Design the shield that keeps falling chips and knocks off a gasketed lid on the side of a chip conveyor's boot, which stands in up to 100 mm of coolant that must drain away again when the level falls. The lid is 441 long and 66 high, with its middle 73.3 above the floor; its outer face stands 16.6 from the boot's wall and its screw heads reach 19.35. The shield rests on two washers of 17 diameter, whose faces lie 19.6 from the wall, 425 apart on the lid's long centre line and each round an M6 screw; the bed's flange passes overhead at 133 above the floor, and with one shield on each side the yearly need is 300.

Chips and knocks come from above and from the side, while coolant has to get out again. A channel with open ends answers both. It is laser cut from 1.5 mm S235, bent twice and painted, which needs no tooling at 300 a year.

At 445 long and 78 high it covers the 441 x 66 lid on every side. The web sits on the two washers, so its inner face clears the lid's screw heads by 0.25. The two legs turn back toward the wall and stiffen the web between its screws, which are 425 apart. They stop 4 short of the wall, and coolant leaves through that gap as well as through the ends.

Two 7 holes take the M6 screws. They lie 3.3 above the channel's middle, in line with the lid's centre.

The model, in CadQuery:

```python
"""Pocket. Keeps chips and knocks off the lid's screws and gasket; its ends are open, so that coolant drains.

The boot's wall lies on y = 0; z = 0 is the channel's middle, 70 above the floor."""

from math import pi, sin
import cadquery as cq

SIDES = NEAR, FAR = -1, 1
INFEED_Z = 140
NOSE_R = 101.6
BOLT_HOLE = 7
PITCH = 31.75
HEAD_TEETH = 15
TAIL_TEETH = 8
POCKET_L = 445
POCKET_Z = 70
POCKET_H = 78
POCKET_T = 1.5
POCKET_GAP = 4
POCKET_SCREWS = POCKET_L - 20
POCKET_WASHER = (6.4, 17, 3)
POCKET_FRAME_T = 12
POCKET_LID_T = 3
CORK_T = 1.6

HEAD_R, TAIL_R = (PITCH / 2 / sin(pi / teeth) for teeth in (HEAD_TEETH, TAIL_TEETH))
CHAIN_DEPTH = NOSE_R - HEAD_R
TAIL_Z = INFEED_Z - CHAIN_DEPTH - TAIL_R
POCKET_LID_Z = POCKET_FRAME_T + CORK_T
POCKET_D = POCKET_LID_Z + POCKET_LID_T + POCKET_WASHER[2] + POCKET_T
POCKET_HOLES = [(way * POCKET_SCREWS / 2, TAIL_Z - POCKET_Z) for way in SIDES]


def block(depth, height, bend_r):
    """A block from the pocket's open side to depth, its far edges rounded."""
    return (
        cq.Workplane(origin=(0, POCKET_GAP, 0))
        .box(POCKET_L, depth - POCKET_GAP, height, centered=(True, False, True))
        .edges("|X and >Y")
        .fillet(bend_r)
    )


# A folded sheet, bent to an inside radius of its thickness
pocket = block(POCKET_D, POCKET_H, 2 * POCKET_T).cut(
    block(POCKET_D - POCKET_T, POCKET_H - 2 * POCKET_T, POCKET_T)
)
pocket = (
    pocket.copyWorkplane(cq.Workplane("XZ"))
    .pushPoints(POCKET_HOLES)
    .hole(BOLT_HOLE)
)

result = pocket
```
